A drone's motor mount sits on the end of a round carbon tube, and this part grips the tube from below.

- Tube: 22 mm outside diameter. All heights are from its axis.
- The mount above covers 20 mm of the tube's length and is 36 mm wide. Its four M3 threads start 0.5 mm above the axis and are 11 mm deep. They stand 11 mm apart along the tube and 28 mm across it.
- Screws: M3 x 25, heads 5.7 mm across, put in from below.
- Load: 100 N of lift, acting 42 mm beyond the middle of the clamp, with vibration.
- The same aircraft needs 24 more half clamps on the same tube, 28 and 18 mm long, which fill the 15 mm between the tube's axis and a flat plate. Sharing with them is welcome.
- Outdoor use.
- Quantity: 1,800 a year, plus 7,200 of the others.

With 9,000 half clamps a year on one tube size, a single profile pays for its die. This clamp is a 20 mm slice of it in 6063, which extrudes cleanly, drilled with four 3.4 mm holes and anodised against weather.

The section is 35 mm wide and reaches from 0.5 to 15 mm off the tube's axis. With the mount's own 0.5 mm, a gap of 1 mm stays open, so the screws load the tube before the halves can meet. At 15 mm depth a 25 mm screw engages 9.5 mm of thread.

Two feet, each 7 mm wide, carry the screw heads. Between them, sloping channels remove metal that does little and leave at least 1.9 mm round the tube. The crown stops 0.4 mm short of the feet, so in the plate-mounted clamps only the feet bear.

If the lift tips the mount about the clamp's inner edge, the outer two screws take about 155 N each, which M3 holds easily.

CAD program (FreeCAD, mm):

```python
"""Tip clamp, drawn upside down: z = 0 is the tube's axis, and +Z points down on the aircraft."""

import math

import FreeCAD as App
import Part
from FreeCAD import Vector

BAY = 30
TUBE_D = 22
CLEAR = {2: 2.4, 3: 3.4, 4: 4.5}
CLAMP_W, CLAMP_GAP, CLAMP_SPAN = 35, 1, 28
CROWN_W, CROWN_DROP, CHANNEL_W, CHANNEL_DEPTH = 6, 0.4, 7.5, (1.8, 6.2)
LONG_L = 28
LONG_PITCH = 18
SHORT_L = 18
TIP_L = 20
TIP_PITCH = 11


def square(x, y=None, at=(0, 0)):
    """The four corners of a hole pattern."""
    return [(at[0] + i * x / 2, at[1] + j * (y or x) / 2) for i, j in ((1, 1), (-1, 1), (-1, -1), (1, -1))]


def both_sides(half):
    """A whole outline from its left half."""
    return half + [(x, -y) for x, y in reversed(half)]


def clamp_section(length):
    """The extrusion, across X, with the tube's axis at the origin; its feet, on top here, carry the screw heads, and its crown stops just short of them."""
    inner, outer, top = CROWN_W / 2, CROWN_W / 2 + CHANNEL_W, BAY / 2
    bottom = CLAMP_GAP / 2
    bore = math.sqrt((TUBE_D / 2) ** 2 - bottom ** 2)
    channel = [(inner, top - CROWN_DROP), (inner, top - CHANNEL_DEPTH[0]), (outer, top - CHANNEL_DEPTH[1]), (outer, top)]
    side = [(bore, bottom), (CLAMP_W / 2, bottom), (CLAMP_W / 2, top)] + channel[::-1]
    outline = side + [(-y, z) for y, z in reversed(side)]
    points = [Vector(-length / 2, y, z) for y, z in outline]
    arc = Part.Arc(points[-1], Vector(-length / 2, 0, TUBE_D / 2), points[0]).toShape()
    edges = [Part.LineSegment(a, b).toShape() for a, b in zip(points, points[1:])]
    solid = Part.Face(Part.Wire(edges + [arc])).extrude(Vector(length, 0, 0))
    corners = [
        e for e in solid.Edges
        if e.BoundBox.XLength > length / 2
        and (abs(e.CenterOfMass.y) > CLAMP_W / 2 - 0.1 or CLAMP_GAP < e.CenterOfMass.z < top - 1)
    ]
    return solid.makeFillet(0.8, corners)


def clamp_holes(length):
    return both_sides([(0, CLAMP_SPAN / 2)]) if length == SHORT_L else square({LONG_L: LONG_PITCH, TIP_L: TIP_PITCH}[length], CLAMP_SPAN)


length = TIP_L
hole = CLEAR[3]

half = clamp_section(length)
for x, y in clamp_holes(length):
    half = half.cut(Part.makeCylinder(hole / 2, BAY, Vector(x, y, -BAY / 4)))

result = half
Part.show(result)
```
